Four nitrogen-fed shield boxes under a furnace gas head need one removable carrier, which passes down a 320 x 136 mm well and stays 2.5 mm clear of wafers at 550 °C, even if heat bows it by 0.6 mm. From the head's centre the boxes are 307.6 mm long and cover 7 to 39 and 46 to 58.5 mm on each side; their porous faces, the gaps between them and the gas nozzle in the middle must stay open over 240 mm. The head's walls measure 310 x 127 mm outside, and spring tongues in the long ones, with feet 6.5 mm above the wafer, hold the carrier by four catches, each 20 mm long, 54 mm to either side of centre and 10 to 14 mm above the wafer, which are pushed outward with 11 N at their lower edge as they snap in; 120 a year.

The carrier must hold four boxes just above hot wafers and reach up to the tongues, so it is a shallow tray. It is laser cut from 1.2 mm 316L, folded and passivated; 120 a year would not repay a press tool.

One window of 240 x 114 mm opens the porous faces, both gaps and the nozzle together. The outer boxes still rest on its edge by 1.5 mm, and all four rest on the wide ends.

The lips stand 11 mm high, which backs the catches fully, and stiffen the 7 mm strips left beside the window. The long lips pass outside the head's walls with 0.5 mm of play. A snapping catch bends its lip with 11 N x 5.3 mm / 4.8 mm³ = 12 MPa, even if only the 20 mm behind it carries.

Outside, the tray is 313.4 x 130.4 mm. Heated by 400 K it grows 2 mm in length, and the well leaves 3.3 mm at each end. The underside lies 3.5 mm above the wafer, so a bow of 0.6 mm is allowed for.

CAD program (build123d, mm):

```python
"""Shield frame. A shallow tray whose long lips go up round the shroud's tongues. Its underside, z = 0, lies 3.5 above the wafer."""

from build123d import *

SHROUD_L, SHROUD_W = 310, 127
DUCT_L = 240
FRAME_T, FRAME_H, CORNER_GAP = 1.2, 11, 0.2
SHIELD_PLAY = 0.5  # between the lips and the planes of the head's walls
FRAME_X, FRAME_Y = SHROUD_L / 2 + SHIELD_PLAY, SHROUD_W / 2 + SHIELD_PLAY  # inside of the lips
WINDOW_L, WINDOW_W, WINDOW_R = DUCT_L, 114, 2
DOWN = (Align.CENTER, Align.CENTER, Align.MAX)


def folded(plane, corners, width, t, radius=None):
    """A strip along a mid-line in the plane, centred on it."""
    with BuildPart() as strip:
        with BuildLine(plane) as path:
            FilletPolyline(corners, radius=radius or 1.5 * t)
        start, second = (plane.from_local_coords(c) for c in corners[:2])
        with BuildSketch(Plane(start, x_dir=plane.z_dir, z_dir=second - start)):
            Rectangle(width, t)
        sweep(path=path.line)
    return strip.part


x, y, z = FRAME_X + FRAME_T / 2, FRAME_Y + FRAME_T / 2, FRAME_T / 2
with BuildPart() as frame:
    add(folded(Plane.YZ, [(-y, FRAME_H), (-y, z), (y, z), (y, FRAME_H)], 2 * (FRAME_X - FRAME_T), FRAME_T))
    add(folded(Plane.XZ, [(-x, FRAME_H), (-x, z), (x, z), (x, FRAME_H)], 2 * (FRAME_Y - FRAME_T), FRAME_T))
    for plane, at, length in ((Plane.XZ, FRAME_Y, 2 * (FRAME_X + FRAME_T)), (Plane.YZ, FRAME_X, 2 * (FRAME_Y - CORNER_GAP))):
        for start in (at, -at - FRAME_T):  # ears close the corners
            with BuildSketch(plane.offset(start)):
                with Locations((0, FRAME_H)):
                    Rectangle(length, FRAME_H - 2 * FRAME_T, align=DOWN[1:])
            extrude(amount=FRAME_T)
    with BuildSketch():
        RectangleRounded(WINDOW_L, WINDOW_W, WINDOW_R)
    extrude(amount=FRAME_T, mode=Mode.SUBTRACT)

result = frame.part
```
